One of two equal jaws of a pneumatic gripper; it carries a finger and slides 3 mm outward. Datum: gripper centre and finger plane, jaws closed; mm.

- Channel of anodised aluminium, 12.2 wide, roof z 16.1, ends at x 38. Three grooves a side at z 7.6, 10.9 and 14.2, 17.7 across their bottoms, 1 wide at 17.5 across before anodising, flanks 15°.
- Driving wedge: a T-shaped wing sloping outward 23.2° from vertical, 9.5 wide, neck 4.5. Square to the slope, the wing lies 4.53 to 8.47 from the tip's middle at z 9.2. The core, also 9.5 wide, reaches 1.2 from there, and a stem of 9 diameter stands on the wedge's back at z 16.1. The wedge moves 7 down to open.
- Cover plate: top at z 1.8, to x 9.
- Finger: M4 at x 14.5 and 27.5, 6 H7 seats 2.5 deep.
- Switching cam: 8 long, 8.4 wide, z 10.4 to 15.9, set between x 21.5 and 33.5 by an M2 screw at y -2, z 12.4, and locked by an M2 set screw at y 2 that bears on the slot's end.
- Grip 355 N on fingers up to 80; 1,100 N vertically; greased, dusty. 4,000 a year.

Long fingers tilt the jaw, so its flanks need area and hardness. I mill it from 16MnCr5, case-harden it and grind the ribs and ramps.

It is 31.75 long and fills the channel's height to z 16. Three ribs a side share the load, each with 0.02 play on its flanks, of which the channel's anodising leaves under 0.01. A relief 0.2 deep at each root lets the grinding wheel run out, and the rib ends are bevelled by 1 in plan. That takes off only the tips' corners; tumbling rounds the flanks' end edges to about R0.15 so that they don't dig into the softer channel.

The sloping T-slot is 9.7 wide and leaves 1.15 of wall a side, 0.95 at the reliefs and 0.75 at the mouth's edge. The case must stay within 0.3 on these walls, which aren't ground, since 0.5 from both sides would harden them through at the reliefs. The slot's mouths are chamfered so that the wing finds its way in.

Inboard of x 10 the underside steps up by 2.1 and clears the cover plate by 0.3. The cam's slot is open at the outer end, so keys reach both its screws without taking the jaw out.

CAD program (build123d, mm):

```python
"""Jaw. After grinding, tumbling rounds the ribs' end edges to about R0.15"""

from math import atan, cos, degrees, radians, tan
from build123d import *

LENGTH = 76
LEAD_IN = 0.3
PITCH = {2: 0.4, 2.5: 0.45, 3: 0.5, 4: 0.7, 5: 0.8}
DRILL_POINT = 140
JAW_WIDTH, RIB_SPAN, RIB_TIP, RIB_ANGLE = 12, 17.5, 1, 15
RIB_Z, RIB_PITCH, RIB_COUNT = 7.6, 3.3, 3
RIB_LEVELS = [RIB_Z + i * RIB_PITCH for i in range(RIB_COUNT)]
FLANK_PLAY = 0.02
RELIEF_WIDTH, RELIEF_DEPTH, RIB_END_BEVEL = 0.9, 0.2, 1  # the grinding wheel runs out in a relief at each rib's root
RELIEF_LEVELS = [RIB_Z + (i - 0.5) * RIB_PITCH for i in range(RIB_COUNT + 1)]
JAW_HEIGHT = 16
JAW_STROKE, JAW_INNER_X, JAW_OUTER_X = 3, 0.25, 32
FINGER_FACE_X, JAW_STEP = 10, 2.1
FINGER_X, FINGER_PITCH = 21, 13  # finger face: 2 x M4 with 6 H7 sleeve seats
FINGER_SPOTS = [(FINGER_X + s * FINGER_PITCH / 2, 0) for s in (-1, 1)]
FINGER_M, FINGER_THREAD, FINGER_DRILL, FINGER_SEAT_D = 4, 9, 10.6, 6  # the outer core hole opens under the cam
PISTON_STROKE = 7
RAMP = degrees(atan(JAW_STROKE / PISTON_STROKE))
WEDGE_WIDTH = 9.5
NECK_WIDTH = 4.5
WEDGE_Z = 9.2
CORE_RAMP, CLOSING_RAMP, OPENING_RAMP = 1.2, 4.5, 8.5
SLOT_PLAY = 0.1
CORE_PLAY = 0.3
WING_LEAD_IN, SLOT_MOUTH_R = 0.4, 0.8  # on the wings and round the slots' mouths
SEAT_DEPTH = 2.5
CAM_SLOT_X, CAM_SLOT_Z, CAM_SLOT_WIDTH, CAM_SLOT_R = 20, 10.4, 8.5, 1.5
CAM_M = 2
CAM_SCREW_Y = 2
CAM_SCREW_Z = 2
CAM_THREAD = 7
CAM_DRILL = 7.7
STANDING = (Align.CENTER, Align.CENTER, Align.MIN)


def level(z, spots, out=1):
    """Places (x, y) on a level face that looks up (1) or down (-1)."""
    return [Plane((x, y, z), z_dir=(0, 0, out)).location for x, y in spots]


def turned(profile):
    """A solid of revolution about Z from (radius, z) corners."""
    return Solid.revolve(Face(Wire.make_polygon([(r, 0, z) for r, z in profile])), 360, Axis.Z)


def point_length(d):
    return d / 2 / tan(radians(DRILL_POINT / 2))


def holes(places, d, depth, mouth=0.0, pointed=False):
    """Holes with a chamfered mouth and a flat or drilled bottom."""
    rim = [(d / 2 + mouth, 0), (d / 2, -mouth)] if mouth else [(d / 2, 0)]
    with Locations(*places):
        add(turned([(0, 0), *rim, (d / 2, -depth), (0, -depth - pointed * point_length(d))]), mode=Mode.SUBTRACT)


def tapped(places, m, thread, drill, mouth=LEAD_IN, pointed=True):
    holes(places, m - PITCH[m], drill, pointed=pointed)
    holes(places, m, thread, mouth)


def guide_outline(side_play, flank_play):
    """Corners (y, z) of the ribbed section: the channel's with side play, the jaw's with flank play."""
    root, tip = JAW_WIDTH / 2 + side_play, RIB_SPAN / 2 + side_play

    def half(y):
        return RIB_TIP / 2 - flank_play + (RIB_SPAN / 2 - y) * tan(radians(RIB_ANGLE))

    side = [(root, 0)]
    for z in RIB_LEVELS:
        side += [(root, z - half(root)), (tip, z - half(tip)), (tip, z + half(tip)), (root, z + half(root))]
    side.append((root, JAW_HEIGHT + side_play))
    return side + [(-y, z) for y, z in reversed(side)]


def ramp_x(ramp, height):
    """Where a ramp lies at a height above the wedge's tip."""
    return ramp / cos(radians(RAMP)) + height * tan(radians(RAMP))


def ramp_band(inner, outer, low, high, tip_z=0.0):
    """The sloping strip between two ramps, in the XZ plane."""
    with BuildSketch(Plane.XZ) as band:
        Polygon(*[(ramp_x(ramp, z - tip_z), z) for ramp, z in ((inner, low), (outer, low), (outer, high), (inner, high))], align=None)
    return band.sketch


def rib_plan():
    """Corners (x, y) of a jaw over its ribs, whose ends are bevelled; clockwise."""
    x0, x1, y, b = JAW_INNER_X, JAW_OUTER_X, RIB_SPAN / 2, RIB_END_BEVEL
    side = [(x0, y - b), (x0 + b, y), (x1 - b, y), (x1, y - b)]
    return side + [(x, -v) for x, v in reversed(side)]


def slot_mouths():
    """Where wing and neck enter the jaw's step: from x, to x, width."""
    closing, opening = (ramp_x(ramp, JAW_STEP - WEDGE_Z) for ramp in (CLOSING_RAMP, OPENING_RAMP))
    return [(closing, opening, WEDGE_WIDTH + 2 * SLOT_PLAY), (-SLOT_MOUTH_R, (closing + opening) / 2, NECK_WIDTH + 2 * SLOT_PLAY)]


def cam_screw_place(x, side):
    """On the axis of the right jaw's cam screw (-1) or lock screw (1), looking out of the jaw."""
    return Plane((x, side * CAM_SCREW_Y, CAM_SLOT_Z + CAM_SCREW_Z), z_dir=(1, 0, 0)).location


with BuildPart() as jaw:
    with BuildSketch(Plane.YZ.offset(JAW_INNER_X)):
        Polygon(*guide_outline(0, FLANK_PLAY), align=None)
    extrude(amount=JAW_OUTER_X - JAW_INNER_X)
    with BuildSketch():
        Polygon(*rib_plan()[::-1], align=None)
    extrude(amount=JAW_HEIGHT, mode=Mode.INTERSECT)
    with Locations(*[(JAW_OUTER_X / 2, s * JAW_WIDTH / 2, z) for s in (-1, 1) for z in RELIEF_LEVELS]):
        Box(LENGTH, 2 * RELIEF_DEPTH, RELIEF_WIDTH, mode=Mode.SUBTRACT)
    Box(2 * FINGER_FACE_X, JAW_WIDTH, JAW_STEP, align=STANDING, mode=Mode.SUBTRACT)

    # Sloping T-slot: room for the wedge's core, its neck and its wing; lead-ins where they enter
    for inner, outer, width in ((-OPENING_RAMP, CORE_RAMP + CORE_PLAY, WEDGE_WIDTH), (0, CLOSING_RAMP, NECK_WIDTH), (CLOSING_RAMP, OPENING_RAMP, WEDGE_WIDTH)):
        extrude(ramp_band(inner, outer, 0, JAW_HEIGHT, WEDGE_Z), amount=width / 2 + SLOT_PLAY, both=True, mode=Mode.SUBTRACT)
    for x0, x1, width in slot_mouths():
        with BuildSketch(Plane.XY.offset(JAW_STEP)):
            with Locations(((x0 + x1) / 2, 0)):
                RectangleRounded(x1 - x0 + 2 * WING_LEAD_IN, width + 2 * WING_LEAD_IN, SLOT_MOUTH_R)
        extrude(amount=0.95 * SLOT_MOUTH_R, taper=45, mode=Mode.SUBTRACT)

    # Finger threads and sleeve seats
    tapped(level(0, FINGER_SPOTS, -1), FINGER_M, FINGER_THREAD, FINGER_DRILL, pointed=False)
    holes(level(0, FINGER_SPOTS, -1), FINGER_SEAT_D, SEAT_DEPTH, LEAD_IN)

    # Slot for the switching cam, open to the jaw's end, and the thread of the cam's screw
    with BuildSketch(Plane.XY.offset(CAM_SLOT_Z)):
        with Locations((JAW_OUTER_X, 0)):
            RectangleRounded(2 * (JAW_OUTER_X - CAM_SLOT_X), CAM_SLOT_WIDTH, CAM_SLOT_R)
    extrude(amount=JAW_HEIGHT - CAM_SLOT_Z, mode=Mode.SUBTRACT)
    tapped([cam_screw_place(CAM_SLOT_X, -1)], CAM_M, CAM_THREAD, CAM_DRILL, 0)

result = jaw.part
```
